- Guides a swinging fuse holder sideways as a hook stick pushes it shut, so that its cap finds a socket 18.5 mm wide.
- Datum: the shut holder's axis, level with the lower end of a steel leg that carries this part. The leg is 26 mm wide and its rear face is 27 mm behind the axis. Its front face must stay free, as the holder stops there.
- The holder's ferrule, 31 mm in diameter, reaches from 11 mm below the datum to 20 mm above. It arrives from the front and must not catch.
- Room: a hood begins 48 mm above the datum, and the stick's prong passes crosswise from 32 mm in front.
- The stick may thrust with 150 N at up to 30° off line, so 75 N sideways on either side of the guide.
- Used outdoors in salt and dirt, -40 to +40 °C.
- Quantity: 20,000 a year.

Two arms joined behind the leg can be a single rod, so the guide is 6 mm S355 with four bends of one radius. It is welded across the leg's rear face and galvanised with it.

- **Crossbar:** straight for 26 mm, the leg's full width, which gives the longest weld and leaves the front face free.
- **Arms:** 52 mm long. Beside the shut ferrule they are 37 mm apart inside, about 3 mm clear on each side. The cap therefore arrives well within the 18.5 mm socket.
- **Mouth:** the ferrule enters where the arms turn up, through a gap of 38 mm, with 3.5 mm to spare on each side. A holder that arrives further off line meets the round rod and slides inward. The gap widens to 44 mm only at the tips, which stand above the ferrule and give the cap more room.
- **Upturned ends:** the last 27 mm points up. The ferrule meets the round side of the rod, where a straight arm would show it a cut end to catch on.
- **Strength:** 75 N at the front of an arm gives 75 × 52 = 3.9 N m at the crossbar, or 184 MPa in a 6 mm rod, about half of yield.

CAD program (CadQuery, mm):

```python
"""Hooks. The brief's datum lies at x = -96, z = -61; the front is toward -x, and z points up."""

from math import cos, radians, sin
import cadquery as cq

SUPPORT_T = 4
SUPPORT_X = -71
HOOK_D, HOOK_R, HOOK_Z, HOOK_L, HOOK_DROOP, HOOK_TIP, HOOK_Y = 6, 8, -54, 52, 5, 27, (21, 22, 25)  # they lead the cap to its socket
EDGE = 1


def go(start, length, angle):
    """The point that lies a length from start, at an angle above +x."""
    return start[0] + length * cos(radians(angle)), start[1] + length * sin(radians(angle))


HOOK_ROOT = SUPPORT_X + (SUPPORT_T + HOOK_D) / 2, HOOK_Z
HOOK_KNEE = go(HOOK_ROOT, HOOK_L, 180 + HOOK_DROOP)
HOOK_HALF = [(HOOK_KNEE[0], HOOK_Y[2], HOOK_KNEE[1] + HOOK_TIP), (HOOK_KNEE[0], HOOK_Y[1], HOOK_KNEE[1]), (HOOK_ROOT[0], HOOK_Y[0], HOOK_Z)]
HOOK_PATH = HOOK_HALF + [(x, -y, z) for x, y, z in reversed(HOOK_HALF)]

path = cq.Wire.makePolygon(HOOK_PATH).fillet(HOOK_R)
hooks = (
    cq.Workplane(cq.Plane(HOOK_PATH[0], normal=cq.Vector(HOOK_PATH[1]) - cq.Vector(HOOK_PATH[0])))
    .circle(HOOK_D / 2)
    .sweep(path)
    .edges(">Z")
    .chamfer(EDGE / 2)
)

result = hooks
```
